An open trough is needed round the lifting eye on an underwater vehicle's back, to fair the fittings yet let a shackle in. Its datum is the middle of a saddle 290 x 76 mm, whose top lies 34 mm above the crown of a hull of 265 mm radius. The saddle has M5 threads at ±132 mm and carries a 28 mm beacon at −105, the eye's 42 mm collar at −45 and a 60 mm modem at +80. The eye's hole is centred 45 mm above the saddle. Fairing sections adjoin, with their ends at ±155.6 mm and flanks 112 mm wide 20 mm below the crown and 90 mm wide 95 mm above it. A hatch's M4 screw lands at +148, 57 mm above the saddle. The trough floods, sees 3.6 m/s, and carries no lifting load. We build four a year.

Since the saddle takes the crane's load, this piece only guides water, and printed PA12 suits its mix of sloping flanks, floor and boss at four a year.

A 4 mm floor rests on the saddle and is held by its two M5 threads. The underside stands 0.6 mm off the hull, so the saddle alone decides how it sits. Below the floor there is room 92 mm wide for the 76 mm saddle.

The trough is 82 mm wide inside and open at both ends. Its rim lies 77 mm above the crown, just under the centre of the eye's hole at 79 mm, so a shackle can be handled over the side. Each fitting passes the floor in a hole 3 mm larger than itself, and water leaves through the gaps at both ends. A 13 mm boss rises to the hatch's seat and takes a heat-set M4 insert.

CAD program (CadQuery, mm):

```python
"""Dorsal well.

X runs forward from the vehicle's stern, Z up from the hull's axis. The saddle's middle lies at x = 2155, the hull's crown
at z = 265 and the saddle's top at z = 299.
"""

import cadquery as cq

FLUSH = 0.2  # a heat-set insert lies this far under its face
CLEARANCE = {4: 4.5, 5: 5.5}  # ISO 273
INSERT = {4: 8, 5: 10}  # heat-set inserts, length

HULL_R = 265
DORSAL_BASE = (245, 1830, 2735, 112)  # height, aft end, forward end, width
DORSAL_TOP = (360, 1878, 2655, 90)
DORSAL_WALL, DORSAL_GAP = 4, 0.6
WELL_X, WELL_RIM, WELL_W = (2000, 2310), 342, 82
HATCH_SPAN = (WELL_X[1], 2445)  # the hatch: this length of the fairing lifts off whole
HATCH_X = sum(HATCH_SPAN) / 2
HATCH_SCREW_X = (-74.5, 74.5)
HATCH_BOSS = (13, 14)
SADDLE_TOP = 34
SADDLE_X = sum(WELL_X) / 2
BEACON_X, EYE_X, MODEM_X = 2050 - SADDLE_X, 2110 - SADDLE_X, 2235 - SADDLE_X
BEACON_D = 28
MODEM_D = 60
WELL_SCREWS = [(-132, 0), (132, 0)]


def round_bar(d, z0, z1, at=(0, 0)):
    return cq.Workplane("XY", origin=(*at, z0)).circle(d / 2).extrude(z1 - z0)


def block(x, y, z):
    middle = (sum(x) / 2, sum(y) / 2, sum(z) / 2)
    return cq.Workplane("XY", origin=middle).box(x[1] - x[0], y[1] - y[0], z[1] - z[0])


def dorsal_body():
    z0, aft0, fore0, width0 = DORSAL_BASE
    z1, aft1, fore1, width1 = DORSAL_TOP
    return (
        cq.Workplane("XY", origin=((aft0 + fore0) / 2, 0, z0))
        .slot2D(fore0 - aft0, width0)
        .workplane(offset=z1 - z0)
        .center((aft1 + fore1 - aft0 - fore0) / 2, 0)
        .slot2D(fore1 - aft1, width1)
        .loft(ruled=True)
    )


HATCH_SEAT = DORSAL_TOP[0] - DORSAL_WALL
HATCH_SCREWS = [(HATCH_X + x, 0) for x in HATCH_SCREW_X]
WELL_FLOOR = HULL_R + SADDLE_TOP + DORSAL_WALL

LIFTING_EYE_COLLAR = 42

inside = (WELL_X[0] - 1, WELL_X[1] + 1)
hull = (
    cq.Workplane("YZ", origin=(inside[0], 0, 0))
    .circle(HULL_R + DORSAL_GAP)
    .extrude(inside[1] - inside[0])
)

well = (
    dorsal_body()
    .intersect(block(WELL_X, (-HULL_R, HULL_R), (0, WELL_RIM)))
    .cut(hull)
    .cut(block(inside, (-WELL_W / 2, WELL_W / 2), (WELL_FLOOR, 2 * HULL_R)))
    .cut(block(inside, (-WELL_W / 2 - 5, WELL_W / 2 + 5), (0, HULL_R + SADDLE_TOP)))
)
for x, d in ((BEACON_X, BEACON_D), (EYE_X, LIFTING_EYE_COLLAR), (MODEM_X, MODEM_D)):
    well = well.cut(round_bar(d + 3, HULL_R, WELL_RIM, (SADDLE_X + x, 0)))

well = (
    well.union(round_bar(HATCH_BOSS[0], WELL_FLOOR, HATCH_SEAT, HATCH_SCREWS[0]))
    .copyWorkplane(cq.Workplane("XY", origin=(*HATCH_SCREWS[0], HATCH_SEAT)))
    .pushPoints([(0, 0)])
    .cboreHole(CLEARANCE[4], 4 + 1, INSERT[4] + FLUSH, HATCH_BOSS[1])
    .copyWorkplane(cq.Workplane("XY", origin=(SADDLE_X, 0, WELL_FLOOR)))
    .pushPoints(WELL_SCREWS)
    .hole(CLEARANCE[5], DORSAL_WALL + 1)
)

result = well
```
